The tail of a cargo drone unbolts for repair. Design the fuselage's half of that joint. x is measured forward from the joint face, y from the centre line, z from the floor.

- The joint face at x 0 meets a flat frame on the tail, with M5 bolts at y ±55, z 421 and 590. Heads are on this side. The worst pull is about 330 N per bolt.
- It is bonded inside a formed plastic skin 1.2 to 1.5 thick. Outside at x 0: half width 100 at z 495, crown 636, keel 378; the skin widens forward.
- An electric socket, 28 wide and 7 high, sits at y 0, z 498 and must line up with its plug each time the tail goes on.
- A shelf 6 thick rests in it at z 510 with tongues 20 wide at y ±32, entering from the front.
- Cables and hands must reach through.
- Quantity: 60 a year.

The pull of four bolts has to spread into a thin skin that tapers and curves. A printed PA12 part can follow that surface exactly, with no tool for 60 a year.

A flange 25 mm long and 1.6 mm thick laps the skin all round. It gives about 18,000 mm² of glue, so the bond stress stays far below 1 MPa. The joint face is only a 2 mm ring, 18 mm wide, which would bend under a bolt head. So each bolt gets a block 16 mm wide that runs outward into the flange, with a pocket that leaves 6 mm under the head.

A crossbar from z 487 to 522 holds the socket and the shelf's two slots, and the rest is open for cables and hands. A sleeve 8 mm deep, with 0.1 mm of play a side, keeps the socket square while it is potted.

CAD program (CadQuery, mm):

```python
"""Tail bulkhead. Its joint face, the brief's x 0, is drawn at x = -790; y and z are the brief's."""

import math
import cadquery as cq

SIDES = (1, -1)  # left, right
CLEAR = {2.5: 2.9, 3: 3.4, 4: 4.5, 5: 5.5}  # ISO 273 clearance holes
WALL, BELLY_WALL = 1.2, 1.5
PRINT_WALL = 1.6
FLANGE_L = 25
BOND = 0.15  # glue line of methacrylate, which fills up to 1 mm; the fillet beside it is not drawn
ROOM = WALL + BOND  # from the outside of a skin to what is bonded in it
HULL_PAST = 5  # a half body runs on past its parting by this much
LEAN = 0.035  # draft at a rim
HULL = [
    (-790, 100, 636, 378, 495, 2.2, 2.2), (-660, 134, 653, 326, 495, 2.3, 2.4), (-490, 174, 685, 283, 495, 2.6, 2.9),
    (-330, 197, 724, 266, 495, 2.9, 3.1), (-200, 207, 741, 261, 495, 3, 3.1), (0, 212, 746, 260, 495, 3, 3.1),
    (180, 212, 749, 260, 495, 3, 3.1), (260, 211, 752, 261, 495, 3, 3.1), (360, 206, 748, 263, 495, 3, 3.1),
    (450, 197, 734, 268, 482, 2.9, 3.1), (545, 185, 708, 276, 467, 2.7, 3.1), (670, 159, 657, 291, 447, 2.5, 3),
    (772, 125, 591, 311, 432, 2.3, 2.7), (844, 88, 524, 337, 420, 2.2, 2.4), (891, 49, 464, 368, 413, 2.1, 2.2),
    (912, 6, 412, 408, 410, 2, 2),
]
TAIL_JOINT_X = HULL[0][0]
SIGNAL_PLUG = (28, 7, 14, 6)
TAIL_BOLTS, TAIL_BOSS, TAIL_BOSS_FLOOR = [(y, z) for y in (-55, 55) for z in (421, 590)], 16, 6
FRAME_T = 2
FRAME_BAND = 18
CHUTE_SHELF_Z = 510
CHUTE_SHELF_T = 6
TAB_W = 20
TAB_Y = 32
TAIL_WAY_Z = 498


def row_at(rows, s):
    """The row at station s, on smooth curves that pass through the given rows and never overshoot them."""
    k = max(0, min(len(rows) - 2, sum(r[0] <= s for r in rows) - 1))
    step = rows[k + 1][0] - rows[k][0]
    t, out = (s - rows[k][0]) / step, []
    for i in range(1, len(rows[0])):
        rates = [(rows[j + 1][i] - rows[j][i]) / (rows[j + 1][0] - rows[j][0]) for j in (max(k - 1, 0), k, min(k + 1, len(rows) - 2))]
        p, q = (2 * a * b / (a + b) if a * b > 0 else 0 for a, b in zip(rates, rates[1:]))
        out.append((1 + 2 * t) * (1 - t) ** 2 * rows[k][i] + t * (1 - t) ** 2 * step * p + t * t * (3 - 2 * t) * rows[k + 1][i] + t * t * (t - 1) * step * q)
    return out


def oval(low, high, depth, mid, t, fullness, past):
    """Point t (0 to 1) of half an oval that runs from high over its depth to low."""
    c, s = math.cos(math.pi * t), math.sin(math.pi * t)
    r = (abs(c) ** fullness + abs(s) ** fullness) ** (-1 / fullness)
    rise = (depth + past) * s * r
    return mid + ((high - mid if c > 0 else mid - low) - LEAN * rise) * c * r, rise - past


def hull(side, x, t):
    half, crown, keel, mid, above, below = row_at(HULL, x)
    y, rise = oval(-half, half, crown - mid if side > 0 else mid - keel, 0, t, above if side > 0 else below, HULL_PAST)
    return cq.Vector(x, side * y, mid + side * rise)


def under(side, x, t, depth):
    """The point of section x that lies depth under the skin."""
    along = hull(side, x + 0.2, t) - hull(side, x - 0.2, t)
    around = hull(side, x, min(t + 0.002, 1)) - hull(side, x, max(t - 0.002, 0))
    inward = cq.Vector(1, 0, 0).cross(around).normalized()
    thicker = (BELLY_WALL - WALL) * (side < 0)
    return hull(side, x, t) + inward * ((depth + thicker) * min(math.hypot(1, along.dot(inward) / 0.4), 4))


def across(x):
    """The workplane across the hull at station x; its axes are y and z."""
    return cq.Workplane("YZ", origin=(x, 0, 0))


def ring(x, depth):
    """The outline, at station x, of a plate that lies depth under the skin."""
    a, b = ([(p.y, p.z) for p in (under(side, x, 0.02 + 0.96 * k / 24, depth) for k in range(25))] for side in SIDES)
    return across(x).spline(a).lineTo(*b[0]).spline(b).close()


def lining(first, last, depth):
    """The solid that lies depth under the skin between two near stations."""
    return cq.Workplane(obj=cq.Solid.makeLoft([ring(x, depth).val() for x in (first, last)], True))


# the room inside the flange, with a window through the frame above and below the shelf
low, high = TAIL_WAY_Z - 11, CHUTE_SHELF_Z + CHUTE_SHELF_T + 6
band = across(TAIL_JOINT_X).center(0, (low + high) / 2).rect(400, high - low).extrude(FRAME_T + 2, both=True)
window = ring(TAIL_JOINT_X, ROOM + FRAME_BAND).extrude(FRAME_T + 1, both=True).cut(band)
room = lining(TAIL_JOINT_X + FRAME_T, TAIL_JOINT_X + FLANGE_L + 1, ROOM + PRINT_WALL).union(window)

# bosses that run from the bolts out to the flange
for y, z in TAIL_BOLTS:
    angle = math.atan2(z - TAIL_WAY_Z, y)
    boss = (
        across(TAIL_JOINT_X)
        .center(y + 20 * math.cos(angle), z + 20 * math.sin(angle))
        .slot2D(40 + TAIL_BOSS, TAIL_BOSS, math.degrees(angle))
        .extrude(TAIL_BOSS, both=True)
    )
    room = room.cut(boss)

part = lining(TAIL_JOINT_X, TAIL_JOINT_X + FLANGE_L, ROOM).cut(room)

# a sleeve for the socket
socket = across(TAIL_JOINT_X).center(0, TAIL_WAY_Z)
part = part.union(socket.rect(SIGNAL_PLUG[0] + 4, SIGNAL_PLUG[1] + 4).extrude(8))
part = part.cut(across(TAIL_JOINT_X).center(0, TAIL_WAY_Z).rect(SIGNAL_PLUG[0] + 0.2, SIGNAL_PLUG[1] + 0.2).extrude(8))

# round pockets for the heads
part = part.cut(across(TAIL_JOINT_X + TAIL_BOSS_FLOOR).pushPoints(TAIL_BOLTS).circle(4.8).extrude(TAIL_BOSS - TAIL_BOSS_FLOOR))
part = part.cut(across(TAIL_JOINT_X).pushPoints(TAIL_BOLTS).circle(CLEAR[5] / 2).extrude(TAIL_BOSS))

# slots for the tabs of the shelf
tabs = [(side * TAB_Y, CHUTE_SHELF_Z + CHUTE_SHELF_T / 2) for side in SIDES]
part = part.cut(across(TAIL_JOINT_X).pushPoints(tabs).rect(TAB_W + 0.2, CHUTE_SHELF_T + 0.2).extrude(FRAME_T))

result = part
```
